A solar module that also serves as a roof over parked cars is built from two panes with cells and foil between them, and this is the lower pane. The module measures 950 × 1580 mm and rests on 30 mm of rubber along each long side and on further beds near its short sides; the load is 1.18 kPa from snow and dead weight, of which each pane takes half, and daylight must pass between the cells. On the pane's centre line, 95 mm from the upper short edge, three contact ribbons, each 5 mm wide and 7 mm apart between centres, pass down into a junction box of 110 × 40 mm that is bonded over them; 4500 panes a year are needed, for outdoor use.

The pane has to be clear, stiff and safe to bend, so I use toughened soda-lime glass, 3.3 mm thick. As a check I ignore the beds at the short sides and any help from the foil. Half of 1.18 kPa over a 920 mm span gives 0.59 × 0.92² / 8 = 0.062 kN·m per metre of width, or 34 MPa. Toughened glass bears about 120 MPa.

The only opening is a 22 mm hole for the ribbons. Together they are 19 mm wide, which leaves 1.5 mm at each side. The box still has 9 mm of glass to bond to above and below the hole.

Even if the hole tripled the stress, it would be about 103 MPa. In fact the hole lies near the upper bed, where the pane bends less.

The glass is cut, its edges are ground and the hole is drilled first. Toughening comes last, because toughened glass shatters when it is drilled.

The model, in OpenSCAD:

```openscad
// Back glass. The origin is the middle of its lower face; the upper short edge lies at y = -790.

$fn = 96;

MODULE_W = 950;
MODULE_L = 1580;
GLASS_T = 3.3;
RIBBON_HOLE_D = 22;
JUNCTION_V = -695;

eps = 0.01;

module front_glass() {
    translate([-MODULE_W / 2, -MODULE_L / 2, 0])
        cube([MODULE_W, MODULE_L, GLASS_T]);
}

difference() {
    front_glass();
    translate([0, JUNCTION_V, -eps])
        cylinder(d = RIBBON_HOLE_D, h = GLASS_T + 2 * eps);
}
```
